- Job: insulate the coils from the steel inside one slot of a motor's stator core.
- The slot lies between two teeth whose centre lines stand 20° to either side of its own. Tooth flanks are 3 mm off those lines. The tooth shoes' faces towards the slot lie 22.5 mm from the motor's axis and the slot's floor 34.5 mm, both measured along the teeth. Corners have a 0.5 mm radius.
- The slot's mouth is 2.5 mm wide; a winding needle works through it after the liner is in.
- The core is 45 mm long, with a 3 mm insulating plate of the same slot outline on each end.
- Two coil sides of 90 turns, 0.67 mm wire, share the slot at mains voltage. They belong to different phases. After winding, a hairpin of 0.25 mm aramid paper is pushed in between them; its feet lap the liner's lips by 3 mm each and shut the mouth.
- Up to 130 °C, in air; varnished after winding.
- Nine slots a motor make 2,700 a year.

A strip of 0.25 mm aramid paper is folded hot over a form to the slot's outline. Paper takes little from the copper: about 51 mm of developed width × 0.25 mm is 13 mm², 7% of the slot's 177 mm². Aramid stands the 130 °C.

The liner covers flanks and floor and then turns in under the tooth shoes with two lips, each 3.8 mm long. Without them the innermost wires would lie on bare steel. The lips stop 2.6 mm apart, just clear of the 2.5 mm mouth, so the needle does not catch them. That leaves their ends only about 0.05 mm from the mouth's bare edges. The lips alone therefore don't insulate the mouth: the hairpin's feet must lap each by 3 mm, which is the creepage from wire to core there.

It is 45 + 2 × 3 = 51 mm long and ends flush with the outer faces of both end plates. The joint between core and plate, where a wire could otherwise find the steel, is covered.

The outer corners follow the slot's 0.5 mm radius, which leaves 0.25 mm inside.

CAD program (build123d, mm):

```python
"""Slot liner. Lines a slot through both end insulators; its lips lie under the teeth's shoes."""

from math import cos, radians
from build123d import *

STACK_L = 45
SLOTS = 9
TOOTH_W = 6
TOOTH_SPAN = (22.5, 34.5)
SLOT_R = 0.5
LINER_T = 0.25
LINER_LIP = 3.8
INSULATOR_T = 3


def outline(plane, *points):
    """A polygon; a third number rounds that corner."""
    with BuildSketch(plane) as sketch:
        Polygon(*[p[:2] for p in points], align=None)
        for u, v, r in (p for p in points if len(p) > 2):
            fillet(sketch.vertices().sort_by_distance((u, v, 0))[0], r)
    return sketch.sketch


def slot_outline(inset, r):
    """The room between two teeth, about x and less this much all round, with corners of radius r."""
    half, flank = 180 / SLOTS, TOOTH_W / 2 + inset
    shoe, root = TOOTH_SPAN[0] + inset, TOOTH_SPAN[1] - inset
    side = [tuple(Vector(u, -flank).rotate(Axis.Z, half))[:2] for u in (root, shoe)]
    return outline(Plane.XY, (root / cos(radians(half)), 0, r), *[(x, y, r) for x, y in side], (shoe / cos(radians(half)), 0), *[(x, -y, r) for x, y in side[::-1]])


lips = [tuple(Vector(TOOTH_SPAN[0] + u, -s * (TOOTH_W / 2 + LINER_LIP)).rotate(Axis.Z, s * 180 / SLOTS))[:2] for s, u in ((-1, -1), (-1, 1), (1, 1), (1, -1))]
long = STACK_L + 2 * INSULATOR_T
with BuildPart() as liner:
    extrude(slot_outline(0, SLOT_R), long)
    for room in (slot_outline(LINER_T, SLOT_R - LINER_T), outline(Plane.XY, *lips)):
        extrude(room, long, mode=Mode.SUBTRACT)

result = liner.part
```
